- Shuts the leg-side face of a calf plate that houses a sensor board and a swinging cable end.
- Datum: the plate's front face is z = 0, with z into the plate; x across from its middle, y up from the ankle axis.
- The plate's face is 44 mm wide, from y = 82 to 156. M2.5 threads at (±7.5, 86) and (±11.5, 138.5).
- Foam gasket, 43 × 43 × 1.5 mm, centred at y = 112; squeeze it to 1 mm.
- The cable end hangs on two 4 mm trunnions at y = 141, z = 10, lying in saddles open at the top. Slots above them, x = 8 to 13.3 on each side and y = 143 to 146.1, are free to z = 12.15. It swings in a 16 mm wide room, and its top leans up to 0.1 mm out past the plate's face.
- A 3.5 mm lead lies in a 4 × 4 mm groove at x = 17.5 and must not pull out.
- The wearer's calf is close: no projections. Light rain.
- 120 a year.

One piece has to seal, retain and grip, with features of different heights on one face. Sintered PA12 gives them all without a mould.

The plate is 3.5 mm thick at its seats and 2.5 mm over the gasket. That 1 mm recess sets the foam's squeeze however hard the screws are turned. The same recess runs up the middle, 16 mm wide, to clear the swinging cable end.

Two tongues, 4.7 × 2.5 mm and 11.7 mm long, reach into the slots above the trunnions. They leave 0.3 mm, so the cable end swings freely but cannot lift out when the wire is slack.

A 1 mm rib enters the lead's groove and leaves 3 mm for the 3.5 mm lead, which clamps it. The screws are countersunk and the outer edges chamfered, since this face lies toward the calf.

The model, in FreeCAD:

```python
"""Calf lid. Closes the calf plate toward the leg: it presses the gasket onto the bay, holds the swivel down and grips the lead.

The lid is drawn x across, y up, z into the plate, from the plate's front face. The sizes listed first are named and described in the leg's axes instead: x back from the ankle axis, y across, z up.
"""

import FreeCAD as App
import Part
from FreeCAD import Vector

SIDES = (-1, 1)  # left, right
CLEARANCE = {2: 2.4, 2.5: 2.9, 3: 3.4, 4: 4.5, 5: 5.5, 6: 6.6}
SINK = 2.24  # head of an ISO 10642 screw, in diameters
CALF_FRONT = 59
CALF_HALF = 22
CALF_BOTTOM, CALF_TOP = 82, 156
BAY_Z = 112
LID_T, LID_SCREWS = 2.5, [(s * y, z) for s in SIDES for y, z in ((7.5, 86), (11.5, 138.5))]
GASKET_GAP = 1
CALF_GASKET = (43, 43)
LEAD_WAYS = {"bus": (17.5, 4, 1), "cell": (6.3, 1.6, 1), "ankle": (14.3, 4, -1)}  # y, size and way of the leads' grooves out of the bay, which are stopped with silicone
LEAD_GRIP = (150, 8, 1)  # z, length and height of the lid's rib that grips the lead
SHEATH_X = 69
SWIVEL_Z, SWIVEL_ROOM, SWIVEL_PIN, SWIVEL_PIN_Y, SWIVEL_PLAY = 141, (16, 135.5), (4, 10), 3, 0.3  # width and floor of its room; the trunnions


def centred_box(x, y, z, length, width, height):
    return Part.makeBox(length, width, height, Vector(x - length / 2, y - width / 2, z))


SADDLE_REACH = SWIVEL_PIN_Y + SWIVEL_PIN[1] + SWIVEL_PLAY
TONGUE = (SADDLE_REACH - SWIVEL_ROOM[0] / 2 - 2 * SWIVEL_PLAY, 2.5)  # the lid's two tongues reach over the trunnions
TONGUES = [(s * (SADDLE_REACH + SWIVEL_ROOM[0] / 2) / 2, SWIVEL_Z + SWIVEL_PIN[0] / 2 + SWIVEL_PLAY + TONGUE[1] / 2) for s in SIDES]

groove, size, _ = LEAD_WAYS["bus"]
bottom = -LID_T - GASKET_GAP
lid = centred_box(0, (CALF_BOTTOM + CALF_TOP) / 2, bottom, CALF_GASKET[0], CALF_TOP - CALF_BOTTOM, -bottom)
lid = lid.makeFillet(4, [e for e in lid.Edges if e.BoundBox.ZLength > 1])
lid = lid.makeChamfer(0.8, [e for e in lid.Edges if abs(e.CenterOfMass.z - bottom) < 0.01])

# room for the gasket and the swivel
lid = lid.cut(centred_box(0, BAY_Z, -GASKET_GAP, 2 * CALF_HALF, CALF_GASKET[1] + 0.6, GASKET_GAP))
lid = lid.cut(centred_box(0, BAY_Z + CALF_TOP / 2, -GASKET_GAP, SWIVEL_ROOM[0], CALF_TOP, GASKET_GAP))

ribs = [centred_box(x, y, 0, *TONGUE, SHEATH_X + SWIVEL_PIN[0] / 2 - SWIVEL_PLAY - CALF_FRONT) for x, y in TONGUES]
ribs.append(centred_box(groove, LEAD_GRIP[0], 0, size - 0.8, *LEAD_GRIP[1:]))
lid = lid.multiFuse(ribs).removeSplitter()

for x, y in LID_SCREWS:
    head = SINK * 1.25
    lid = lid.cut(Part.makeCylinder(CLEARANCE[2.5] / 2, LID_T + 2, Vector(x, y, bottom)))
    lid = lid.cut(Part.makeCone(head, 0, head, Vector(x, y, bottom)))

result = lid.removeSplitter()
Part.show(result)
```
